Needed 200,000 times a year, this is the last compound gear before a servo's output: it is driven at 3.2:1, turns at 211 rpm, and passes 0.33 N m at stall to the output wheel at 2.7:1. With heights in mm above the servo's bottom face, it drops last onto a fixed 1.46 pin and rests on a 2.6 mm collar at 27.4; its driver (10 teeth, module 0.45, 25 degrees, shifted +0.4) is 9.6 away at 32.2 to 35.7, and the output wheel (27 teeth, module 0.6, 25 degrees, tip diameter 17.3) is 11.25 away on the other side at 27.2 to 32.3. The output's 6.7 mm neck rises above that wheel, and a 3.8 mm boss round the pin comes down from the lid to 34.3.

The small teeth come first: 0.33 / 0.00304 = 109 N at stall. Ten teeth of module 0.6 over 4.9 mm of contact carry about 65 MPa, so the material is PA6 with 30% glass, injection moulded with both toothings in the core.

The pinion points down, from 27.4 to 32.7, and the 32-tooth wheel sits on top, from 32.7 to 35.7. That wheel passes over the output wheel with 0.4 mm between them. It is 15.3 mm across, which clears the output's neck by about 0.3 mm.

A dish 9.6 mm wide and 1.6 deep in the top lets the lid's boss reach down, so the pin is held close to the load. It also thins the wheel's centre. The bore is 1.5 mm and 6.7 long. The pinion's lower ends are chamfered, because this gear goes in last and has to find the output wheel's teeth.

CAD program (CadQuery, mm):

```python
"""Third gear."""

from math import acos, cos, degrees, pi, radians, sin, tan
import cadquery as cq

DRAFT = 0.5
INSIDE_R = 0.3
LEAD_IN, SMALL_LEAD_IN = 0.3, 0.2
STAGES = [(9, 51, 0.3, 20, 9, 0.45, (0, 0.05)),
          (10, 45, 0.35, 25, 9.6, 0.3, (0, 0.05)),
          (10, 32, 0.45, 25, 9.6, 0.4, (0.01, 0.04)),
          (10, 27, 0.6, 25, 11.25, 0.35, (0.03, 0.03))]
PINION_TOOTH, WHEEL_TOOTH = (0.9, 1.25), (1, 1.15)  # addendum and dedendum in modules: the pinions are topped for a broad tip
ROOT_ROUND = 0.25  # depth of the round root, in modules
TOOTH_LEAD_IN = 0.2
PINION_3_LOW, WHEEL_3_Z = 27.4, (32.7, 35.7)
PIN_HOLE = 1.5
DISH_3_D, DISH_3_FLOOR = 9.6, 34.1


def lean(height):
    """How far a drafted wall leans over that height."""
    return height * tan(radians(DRAFT))


def round_tip(core, end):
    """A core with the edges of its lowest ("<Z") or highest (">Z") face rounded, so that it leaves no sharp inside corner."""
    return core.faces(end).edges().fillet(INSIDE_R)


def polar(radius, angle):
    return radius * cos(radians(angle)), radius * sin(radians(angle))


def turned(*outline):
    """A solid of revolution about Z through (radius, height) points."""
    return cq.Workplane("XZ").polyline(outline).close().revolve(360, (0, 0, 0), (0, 1, 0))


def peg(diameter, root, tip, mouth=0.0):
    """A drafted round boss or core pin from its root to its tip; mouth flares the root, as the lead-in of a hole."""
    r, way = diameter / 2, 1 if tip > root else -1
    flare = [(r + mouth, root), (r, root + way * mouth)] if mouth else [(r, root)]
    return turned((0, root), *flare, (r - lean(abs(tip - root)), tip), (0, tip))


def socket(diameter, mouth, floor, lead_in=LEAD_IN):
    """A parallel seat with a lead-in at its mouth."""
    r, way = diameter / 2, 1 if floor > mouth else -1
    return turned((0, mouth), (r + lead_in, mouth), (r, mouth + way * lead_in), (r, floor), (0, floor))


def tooth_lead_in(stage, end, way):
    """What a chamfer takes off a pinion's teeth at their upper (1) or lower (-1) end, so that they slide into mesh."""
    tip = pinion_tip(stage)
    return turned((tip - TOOTH_LEAD_IN, end), (tip + TOOTH_LEAD_IN, end), (tip + TOOTH_LEAD_IN, end - 2 * way * TOOTH_LEAD_IN))


def inv(angle):
    return tan(angle) - angle


def pinion_tip(stage):
    teeth, _, module, _, _, shift, _ = STAGES[stage]
    return module * (teeth / 2 + shift + PINION_TOOTH[0])


def involute(teeth, module, pressure_angle, shift, tooth, thinning, first):
    """A spur gear in plan, with a tooth at the angle first."""
    alpha = radians(pressure_angle)
    base, tip, root = module * teeth / 2 * cos(alpha), module * (teeth / 2 + shift + tooth[0]), module * (teeth / 2 + shift - tooth[1])

    def half_tooth(radius):
        return degrees((pi / 2 + 2 * shift * tan(alpha) - thinning / module) / teeth + inv(alpha) - inv(acos(min(base / radius, 1))))

    start = max(base, root + ROOT_ROUND * module)
    half = (start + tip) / 2
    foot, waist, crest = half_tooth(start), half_tooth(half), half_tooth(tip)
    pitch = 360 / teeth
    plan = cq.Workplane("XY").moveTo(*polar(start, first - foot))
    for middle in (first + k * pitch for k in range(teeth)):
        plan = (
            plan
            .threePointArc(polar(half, middle - waist), polar(tip, middle - crest))
            .threePointArc(polar(tip, middle), polar(tip, middle + crest))
            .threePointArc(polar(half, middle + waist), polar(start, middle + foot))
            .threePointArc(polar(root, middle + pitch / 2), polar(start, middle + pitch - foot))
        )
    return plan.close()


def pinion_teeth(stage, facing):
    """The pinion of a stage, with a tooth facing its wheel."""
    teeth, _, module, angle, _, shift, (backlash, _) = STAGES[stage]
    return involute(teeth, module, angle, shift, PINION_TOOTH, backlash, facing)


def wheel_teeth(stage, facing):
    """The wheel of a stage, with a gap facing its pinion; its shift makes up the centre distance."""
    small, teeth, module, angle, centres, pinion_shift, (_, backlash) = STAGES[stage]
    alpha, mean_teeth = radians(angle), (small + teeth) / 2
    running = acos(module * mean_teeth * cos(alpha) / centres)
    shift = (inv(running) - inv(alpha)) * mean_teeth / tan(alpha) - pinion_shift
    return involute(teeth, module, angle, shift, WHEEL_TOOTH, backlash, facing + 180 / teeth)


pinion = (
    pinion_teeth(3, 0)
    .extrude(WHEEL_3_Z[0] - PINION_3_LOW)
    .translate((0, 0, PINION_3_LOW))
    .cut(tooth_lead_in(3, PINION_3_LOW, -1))
)
wheel = (
    wheel_teeth(2, 180)
    .extrude(WHEEL_3_Z[1] - WHEEL_3_Z[0])
    .translate((0, 0, WHEEL_3_Z[0]))
)
gear = (
    pinion
    .union(wheel)
    .cut(round_tip(peg(DISH_3_D, WHEEL_3_Z[1], DISH_3_FLOOR, LEAD_IN), "<Z"))
    .cut(socket(PIN_HOLE, PINION_3_LOW, DISH_3_FLOOR, SMALL_LEAD_IN))
)

result = gear
```
